Needed: the seat for a drone's motor, on top of an arm tube. A second one closes the same clamp from below, so a six-armed frame takes twelve, or 3,600 a year.
- Four M3 screws at (±14, ±30) mm from the motor's axis, y along the arm, pull it onto two clamp blocks. The blocks are 34 mm wide and centred at y = ±30. The tube, 22 mm in diameter, runs on beneath the motor, its top 2.5 mm under the plate.
- Motors are up to 46 mm in diameter, with four M3 holes on a circle of 16, 19 or 25 mm, and a shaft end that stands out below.
- Thrust is 20 N, with a proof load of 43 N, square to the seat.
- It must be light, and is used outdoors in dry weather.

Between the clamp blocks this plate is a short beam, 60 mm long, with the motor in the middle. It is routed from 2 mm phenolic laminate, a flat part that needs no tool of its own.

Three motor patterns share four diagonal slots, 3.2 mm wide. The screw can sit anywhere from 8 to 14.5 mm from the axis, which covers the 16, 19 and 25 mm circles. A 9 mm hole clears the shaft's end, which may stand out at most 4 mm below the motor: plate and gap make 4.5 mm down to the tube. The motor's screws need button heads, 1.65 mm high, and go in before the plate is clamped, since the tube then covers them.

The outline is 43 × 67 mm, to surround the clamp screws, and narrows to 37 mm beside the motor's axis. That is the weakest section: proof gives 43 × 60 / 4 = 645 N·mm, and the 28 mm left beside the hole sees 35 MPa. The laminate bears about 100 MPa.

The clamp holes are 3.4 mm, since they must line up with four holes in other pieces. Each end has a shallow notch.

The part in CadQuery (millimetres):

```python
"""Motor plate."""

import cadquery as cq

PLATE_T = 2
M3_CLEAR = 3.2
M3_FREE = 3.4
CORNERS = [(-1, -1), (1, -1), (1, 1), (-1, 1)]
MOTOR_SCREW_AT = (14, 30)
MOTOR_EDGE = [(18.5, 10.5, 2), (21.5, 13.5, 2), (21.5, 33.5, 3), (10.5, 33.5, 2), (7, 30, 2)]
MOTOR_HOLE_D, MOTOR_SLOT_R = 9, (8, 14.5)


def four(at):
    return [(sx * at[0], sy * at[1]) for sx, sy in CORNERS]


def all_round(quarter):
    """The corners of an outline that is symmetric about both axes, from those of its first quarter."""
    half = quarter + [(-x, y, r) for x, y, r in reversed(quarter)]
    return half + [(-x, -y, r) for x, y, r in half]


def prism(corners, thickness):
    """A plate with an outline through corners (x, y, radius)."""
    body = cq.Workplane("XY").polyline([c[:2] for c in corners]).close().extrude(thickness)
    for x, y, r in corners:
        if r:
            body = body.edges(cq.selectors.NearestToPointSelector((x, y, thickness / 2))).fillet(r)
    return body


inner, outer = MOTOR_SLOT_R
plate = prism(all_round(MOTOR_EDGE), PLATE_T)
cutouts = (
    cq.Workplane("XY")
    .circle(MOTOR_HOLE_D / 2)
    .extrude(PLATE_T)
    .polarArray((inner + outer) / 2, 45, 360, 4)
    .slot2D(outer - inner + M3_CLEAR, M3_CLEAR)
    .extrude(PLATE_T)
)
screw_holes = cq.Workplane("XY").pushPoints(four(MOTOR_SCREW_AT)).circle(M3_FREE / 2).extrude(PLATE_T)

result = plate.cut(cutouts).cut(screw_holes)
```
